Background: plastic covers close both cheeks of a robot's wrist fork. The joint between cover and casting has to keep out dust and splashed adhesive, with only four screws.

The datum is the wrist's axis; x runs along the fork, in mm.

- Cheek and cover share one outline: an 86 radius about the datum, narrowing past a point 64 to each side at x = 135, to 60 to each side at the cover's end, x = 264, with 20 mm corners. The cheek itself runs on into the fork: its flat face stops at a shoulder at x = 268.
- The cover's wall is 3.5 mm thick at its rim.
- Four feet on the cover, 8 mm across, touch the metal at (92, ±58) and (248, ±44). They hold the rim 1.3 mm off the casting.
- Parts on the cheek reach 52 to each side at x = 174.
- Covers come off for service, and the seal should stay behind on the casting.
- The casting's face is milled flat.

Yearly need: 240.

With screws far apart, the seal must be soft enough not to bow a plastic rim. Closed-cell EPDM foam does that and takes up no water. It is self-adhesive on one side, so it stays on the casting, and it is laser-cut from sheet, which needs no die.

The foam is 2 mm thick. The cover's feet stop at 1.3 mm, so it is squeezed by 35% however hard the screws are turned.

The strip follows the shared outline and is 9 mm wide. That leaves room for the 3.5 mm rim to land a little off and still seal, and for the adhesive to hold. Its inner edge stays just clear of the parts at x = 174.

Round each foot the strip widens into an eye, 15 mm across with an 8.4 mm hole. The foot passes through and meets bare metal, and the eyes help to place the strip when it is stuck down.

The model, in CadQuery:

```python
"""Cheek gasket."""

import math
import cadquery as cq

GASKET = 2
GASKET_WIDTH = 9
NIB = 8
CHEEK_RADIUS = 86
CHEEK_END = 264
CHEEK_COVER_SCREWS = [(x, side * y) for x, y in ((92, 58), (248, 44)) for side in (-1, 1)]


def cheek(inset):
    """A plate within the cheek's outline, closed at -x by an arc about the origin, tangent to the lines from the waist."""
    radius = CHEEK_RADIUS - inset
    end, side = CHEEK_END - inset, 60 - inset
    waist = (135, 64 - inset)
    touch = math.atan2(waist[1], waist[0]) + math.acos(radius / math.hypot(*waist))
    x, y = radius * math.cos(touch), radius * math.sin(touch)
    return (
        cq.Workplane("XY")
        .moveTo(end, side)
        .lineTo(*waist)
        .lineTo(x, y)
        .threePointArc((-radius, 0), (x, -y))
        .lineTo(waist[0], -waist[1])
        .lineTo(end, -side)
        .close()
        .extrude(GASKET)
        .edges("|Z and >X")
        .fillet(20 - inset / 2)
        .edges(cq.selectors.BoxSelector((waist[0] - 1, -100, 0), (waist[0] + 1, 100, GASKET)))
        .fillet(300)
    )


outer = cheek(0)
inner = cheek(GASKET_WIDTH)
seats = cq.Workplane("XY").pushPoints(CHEEK_COVER_SCREWS)

strip = (
    outer.cut(inner)
    .union(seats.circle((NIB + 7) / 2).extrude(GASKET))
    .cut(seats.circle((NIB + 0.4) / 2).extrude(GASKET))
)

result = strip
```
